The rotor of a 4000 rpm servo motor turns on this part, which drives a ball screw's coupling; 6,000 a year. Measured rearward from the flange face, the coupling needs a 1:10 taper from 16 mm at -18 to -46, a 5 x 5 x 20 key and an M10 x 1.25 thread that ends at -58; a 28 mm lip seal sits from -11.5 to -3.5. Bearings of 30 x 16 mm and 20 x 14 mm start at 0.5 and 100, the first held by a 1.5 mm circlip in front. The magnet core has a 32.1 mm bore, lies from 23.75 to 88.85 between two 4 mm press-on rings of 31.95 mm bore, and takes an 8 x 7 x 63 key. An encoder pinion with a 1:10 bore, 9.03 mm at 131, is drawn on by an M4 screw, with the shaft ending at 140. The load is 900 N across at -32, 450 N along and 20 N m.

Most diameters serve a neighbour, so the work is to order them for assembly. From the 36 mm shoulder behind the front bearing they fall away in both directions: core, rings and rear bearing go on from behind, and the shaft then enters its front bearing from the rear.

C45 is strong enough. At the root of the 16 mm end, 900 N on a 14.5 mm lever makes 32 MPa, or about 36 MPa beside the keyway. The 20 N m add 25 MPa of shear, or 28 MPa beside the keyway, where bending and shear together come to about 61 MPa; C45 yields at some 300 MPa. A 4 mm radius leads into the 28 mm collar. The steel also hardens where the seal runs, and the seats are ground after turning. Both journals are 0.01 mm over size, so their rings sit tight. The core seat is 32.04 mm: the sheets slide over it, while the rings press on.

Both keyways face the same way, so they are milled in one setting. At the rear a short 1:10 taper, 9.25 mm at its large end, carries the pinion. The mouth of its M4 hole doubles as the lathe centre, so it is a 60 degree countersink, 5 mm wide at the end face. That gives the centre a cone about 0.9 mm deep before the 4 mm thread begins; a flat recess of the same width would give it only an edge to bear on.

The model, in build123d:

```python
"""Shaft. Both keyways face +X; the countersink of the tapped hole is the rear centre."""

import math
from build123d import *

FRAME_AT = 29
REAR_AT = 83.6
FRAME_L = REAR_AT - FRAME_AT
LEAD_IN = 0.5
PITCH = {2.5: 0.45, 3: 0.5, 4: 0.7, 5: 0.8}
DRILL_POINT = 140
SHEET, SHEETS = 0.35, 186
STACK = SHEET * SHEETS
SPIGOT_L = (STACK - FRAME_L) / 2
STACK_AT, STACK_END_AT = FRAME_AT - SPIGOT_L, REAR_AT + SPIGOT_L
CORE_KEY_W, CORE_KEY_H, CORE_KEY_L, CORE_KEY_SUNK = 8, 7, 63, 4
BALANCE_T = 4
FRONT_BEARING, REAR_BEARING, SEAL = (30, 62, 16), (20, 47, 14), (28, 50, 8)
FRONT_BEARING_AT, REAR_BEARING_AT = 0.5, 100
SHAFT_CLIP_T = 1.5
SHAFT_CLIP_GROOVE = 28.6
SHAFT_CLIP_SLOT = 1.6
CLIP_PLAY, SHAFT_CLIP_EDGE = 0.05, 2.2
FRONT_SHOULDER_AT = FRONT_BEARING_AT + FRONT_BEARING[2]
WAVE_AT = REAR_BEARING_AT + REAR_BEARING[2]
SHAFT_OUT, TAPER_D, TAPER_L, TAPER, TAPER_AT = 58, 16, 28, 10, -18
NUT_D = 10
THREAD_RELIEF_D, THREAD_RELIEF_W = 8, 2.5
COLLAR_AT, COLLAR_R = -13.5, 4
KEY_W, KEY_L, KEY_AT, KEY_FLOOR = 5, 20, -30.5, 4.4
SHOULDER_D, CORE_SEAT_D, NECK_D, TAIL_D = 36, 32.04, 26, 12
BEARING_TIGHT = 0.01  # k5
TIP_D, TIP_L, TIP_THREAD, SHAFT_END_AT = 9.25, 11, 7, 140
TIP_AT = SHAFT_END_AT - TIP_L
CENTRE_D = 5


def lean(length, angle):
    """How far a face with that draft moves over that length."""
    return length * math.tan(math.radians(angle))


def outline(points, plane=Plane.XY):
    """A sketch through corners."""
    if sum(a[0] * b[1] - a[1] * b[0] for a, b in zip(points, points[1:] + points[:1])) < 0:
        points = points[::-1]
    with BuildSketch(plane) as sketch:
        Polygon(*[p[:2] for p in points], align=None)
        for x, y, radius in (p for p in points if len(p) == 3):
            fillet(sketch.vertices().sort_by_distance((x, y))[0], radius)
    return sketch.sketch


def section(points):
    """Half a section, as (radius, z), to revolve about Z."""
    return outline(points, Plane.XZ)


def down(z):
    """Looks toward -Z; X stays and Y is reversed."""
    return Plane((0, 0, z), x_dir=(1, 0, 0), z_dir=(0, 0, -1))


def tap_drill(thread):
    return thread - PITCH[thread]


def tap_drill_depth(thread, depth):
    return depth + 3 * PITCH[thread]


def blind_hole(diameter, depth, drill, drill_depth, mouth=0.3):
    """A tapped or reamed hole along +Z, with its countersink and the drill's point."""
    point = drill / 2 / math.tan(math.radians(DRILL_POINT / 2))
    with BuildPart() as hole:
        revolve(section([(0, 0), (diameter / 2 + mouth, 0), (diameter / 2, mouth), (diameter / 2, depth), (drill / 2, depth), (drill / 2, drill_depth), (0, drill_depth + point)]), Axis.Z)
    return hole.part


def tapped_hole(thread, depth):
    return blind_hole(thread, depth, tap_drill(thread), tap_drill_depth(thread, depth))


def on_tip(z):
    """A point (radius, z) of the encoder's taper."""
    return (TIP_D - (z - TIP_AT) / TAPER) / 2, z


def shaft_profile():
    """The outside as (radius, z), from the threaded end to the encoder's end."""
    thread, relief, small, seal = NUT_D / 2, THREAD_RELIEF_D / 2, (TAPER_D - TAPER_L / TAPER) / 2, SEAL[0] / 2
    front, rear, shoulder, core = (FRONT_BEARING[0] + BEARING_TIGHT) / 2, (REAR_BEARING[0] + BEARING_TIGHT) / 2, SHOULDER_D / 2, CORE_SEAT_D / 2
    taper, groove, ring, neck = TAPER_AT - TAPER_L, FRONT_BEARING_AT - SHAFT_CLIP_T - CLIP_PLAY, STACK_AT - BALANCE_T, STACK_END_AT + BALANCE_T + 1.15
    step = groove - SHAFT_CLIP_EDGE
    return [(thread - 1, -SHAFT_OUT), (thread, 1 - SHAFT_OUT), (thread, taper - THREAD_RELIEF_W - 1), (relief, taper - THREAD_RELIEF_W), (relief, taper), (small, taper),
            (TAPER_D / 2, TAPER_AT), (TAPER_D / 2, COLLAR_AT, COLLAR_R), (seal - 0.6, COLLAR_AT), (seal, COLLAR_AT + 1.5), (seal, step),
            (front - LEAD_IN, step), (front, step + LEAD_IN), (front, groove), (SHAFT_CLIP_GROOVE / 2, groove), (SHAFT_CLIP_GROOVE / 2, groove + SHAFT_CLIP_SLOT),
            (front, groove + SHAFT_CLIP_SLOT), (front, FRONT_SHOULDER_AT), (shoulder - LEAD_IN, FRONT_SHOULDER_AT), (shoulder, FRONT_SHOULDER_AT + LEAD_IN), (shoulder, ring),
            (core, ring), (core, neck - 1), (core - LEAD_IN, neck), (NECK_D / 2, neck, 2), (NECK_D / 2, REAR_BEARING_AT), (rear, REAR_BEARING_AT), (rear, WAVE_AT), (rear - LEAD_IN, WAVE_AT + 1),
            (TAIL_D / 2, WAVE_AT + 1, 2), (TAIL_D / 2, TIP_AT), on_tip(TIP_AT), on_tip(SHAFT_END_AT - LEAD_IN), (on_tip(SHAFT_END_AT)[0] - LEAD_IN, SHAFT_END_AT)]


CORE_KEY_AT, CORE_KEY_FLOOR = STACK_AT + STACK / 2, CORE_SEAT_D / 2 - CORE_KEY_SUNK

with BuildPart() as shaft:
    revolve(section([(0, lean(CENTRE_D / 2, 60) - SHAFT_OUT), (CENTRE_D / 2, -SHAFT_OUT), *shaft_profile(), (0, SHAFT_END_AT)]), Axis.Z)
    with Locations(down(SHAFT_END_AT)):
        add(tapped_hole(4, TIP_THREAD), mode=Mode.SUBTRACT)
    with Locations((0, 0, SHAFT_END_AT)):
        CounterSinkHole(tap_drill(4) / 2, CENTRE_D / 2, 1, counter_sink_angle=60)  # cuts toward -Z, into the shaft
    for floor, z, length, width in ((KEY_FLOOR, KEY_AT, KEY_L + KEY_W, KEY_W), (CORE_KEY_FLOOR, CORE_KEY_AT, CORE_KEY_L, CORE_KEY_W)):
        with BuildSketch(Plane((floor, 0, z), x_dir=(0, 0, 1), z_dir=(1, 0, 0))):
            SlotOverall(length, width)
        extrude(amount=CORE_KEY_H, mode=Mode.SUBTRACT)

result = shaft.part
```
